- First gear of a toy's drive, carried on the motor's own shaft.
- Datum: the motor's front face and shaft axis.
- Shaft: plain, 2.0 mm, ending 9.0 mm from the face. A boss of 6.1 mm on the motor reaches 1.6 mm out.
- Mating crown wheel: 28 teeth, module 0.5, its axis square to the shaft and 14 mm from the face. Its teeth lie 6.2 to 7.1 mm from the face. Their tips come to 2.0 mm from the shaft's axis and their roots lie at 3.05 mm.
- The crown must turn once for about 3.1 turns of the motor.
- Torque: 2.8 mN·m at stall. Speed: 7,000 rpm running, 9,400 rpm free.
- It must not slip or split over the toy's life; nobody will refit it.
- Runs greased, indoors. 100,000 a year.

28/3.1 gives nine teeth. So few would be undercut at the root, so the profile is shifted outward by 0.45 of the module. The tips then reach 2.9 mm and the roots 1.85 mm, each 0.15 mm clear of the crown.

The hold on a plain shaft is the real problem. Under the tooth roots only 0.88 mm of wall is left to grip with. So a plain collar, 6 mm across and 3 mm long, adds 2 mm of wall on the motor side. The bore is 1.94 mm throughout, 3% tight, so cracking under the teeth must be tested. Even if creep left only 1 MPa, the collar, less its 0.2 mm lead-in, would hold 0.2 × 1 × π × 2 × 2.8 × 1 = 3.5 mN·m, more than stall.

The teeth are 3.5 mm long and overlap the crown's on both sides, so the pressing depth is not critical. The whole pinion is 6.5 mm long and fits between the motor's boss and the shaft's end.

Acetal runs quietly, wears slowly and moulds small teeth cleanly.

The model, in build123d:

```python
"""Motor pinion. A plain collar carries the press fit.
z = 0 is the toothed end, 8.7 mm from the motor's front face, and z runs toward the motor."""

import math
from build123d import *

DRAFT = 1
MODULE, PRESSURE, SHIFT, BACKLASH = 0.5, 20, 0.3, 0.1
MOTOR_TEETH = 9
PINION_L, PINION_COLLAR, PINION_BORE = 6.5, 3, 1.94  # 3% tight on the motor's plain shaft


def tan(degrees):
    return math.tan(math.radians(degrees))


def polar(r, degrees, about=(0, 0)):
    return about[0] + r * math.cos(math.radians(degrees)), about[1] + r * math.sin(math.radians(degrees))


def outline(points, z, inset=0):
    """A closed wire through corners (x, y) or (x, y, radius), moved inward by inset."""
    spots = [Vector(p[0], p[1], z) for p in points]
    way = math.copysign(1, sum(a.cross(b).Z for a, b in zip(spots, spots[1:] + spots[:1])))
    corners = []
    for k, point in enumerate(points):
        a, b = (spots[k] - spots[k - 1]).normalized(), (spots[(k + 1) % len(spots)] - spots[k]).normalized()
        tip = spots[k] + Vector(0, 0, way).cross(a + b) * (inset / (1 + a.dot(b)))
        if len(point) > 2 and point[2]:
            r, half = max(point[2] - inset * math.copysign(1, way * a.cross(b).Z), 0.2), math.acos(a.dot(b)) / 2
            corners.append((tip - a * r * math.tan(half), tip + (b - a).normalized() * r * (1 / math.cos(half) - 1), tip + b * r * math.tan(half)))
        else:
            corners.append((tip,))
    edges = []
    for corner, after in zip(corners, corners[1:] + corners[:1]):
        edges += [Edge.make_three_point_arc(*corner)] if len(corner) > 1 else []
        edges.append(Edge.make_line(corner[-1], after[0]))
    return Wire(edges)


def peg(at, d, z0, z1, draft=0):
    """A round peg, d across at z0, that narrows toward z1 (a negative draft widens it)."""
    plane, high = Plane((*at[:2], z0), (1, 0, 0), (0, 0, z1 - z0)), abs(z1 - z0)
    return Solid.make_cone(d / 2, d / 2 - high * tan(draft), high, plane) if draft else Solid.make_cylinder(d / 2, high, plane)


def turned(profile, at=(0, 0, 0), axis=(0, 0, 1)):
    """A revolve of the outline (radius, height) or (radius, height, corner radius), closed along its axis."""
    face = Plane.XZ * Face(outline([(0, profile[0][1])] * bool(profile[0][0]) + profile + [(0, profile[-1][1])] * bool(profile[-1][0]), 0))
    return Plane(at, (1, 0, 0) if axis[2] else (0, 0, -1), axis) * Solid.revolve(face, 360, Axis.Z)


def bore(d, z0, z1, at=(0, 0), draft=0):
    """A through hole with a lead-in at each end. With draft it is narrowest in the middle."""
    r = d / 2 + (z1 - z0) / 2 * tan(draft)
    waist = [(d / 2, (z0 + z1) / 2)] if draft else []
    return turned([(r + 0.2, z0 - 0.5), (r + 0.2, z0), (r, z0 + 0.2), *waist, (r, z1 - 0.2), (r + 0.2, z1), (r + 0.2, z1 + 0.5)], (*at, 0))


def teeth(count, shift, z0, z1):
    """Involute teeth, the first on +x. Pinions are shifted outward and stubbed, wheels are shifted inward and carry most of the backlash."""
    pitch, involute = MODULE * count / 2, lambda angle: math.tan(angle) - angle
    base, tip, root = pitch * math.cos(math.radians(PRESSURE)), pitch + MODULE * (shift + (0.85 if shift > 0 else 1)), pitch - MODULE * (1.25 - shift)
    radii = [max(base, root) + (tip - max(base, root)) * f for f in (0, 0.4, 1)]
    thick = math.pi / 2 + 2 * shift * tan(PRESSURE) - BACKLASH / MODULE * (0.3 if shift > 0 else 1)
    halves = [math.degrees(thick / count + involute(math.radians(PRESSURE)) - involute(math.acos(base / r))) for r in radii]
    edges = []
    for k in range(count):
        rise, fall, after = ([(*polar(r, 360 * (k + step) / count + s * h), z0) for r, h in zip([root, *radii], [halves[0], *halves])] for step, s in ((0, -1), (0, 1), (1, -1)))
        edges += [Edge.make_three_point_arc(*rise[1:]), Edge.make_line(rise[3], fall[3]), Edge.make_three_point_arc(*fall[:0:-1]), Edge.make_line(fall[0], after[0])]
        edges += [Edge.make_line(*rise[:2]), Edge.make_line(*fall[:2])] if root < base else []
    return Solid.extrude(Face(Wire(edges)), (0, 0, z1 - z0))


with BuildPart() as pinion:
    add([teeth(MOTOR_TEETH, SHIFT + 0.15, 0, PINION_L - PINION_COLLAR), peg((0, 0), 6, PINION_L - PINION_COLLAR, PINION_L, DRAFT)])
    add(bore(PINION_BORE, -1, PINION_L), mode=Mode.SUBTRACT)

result = pinion.part
```
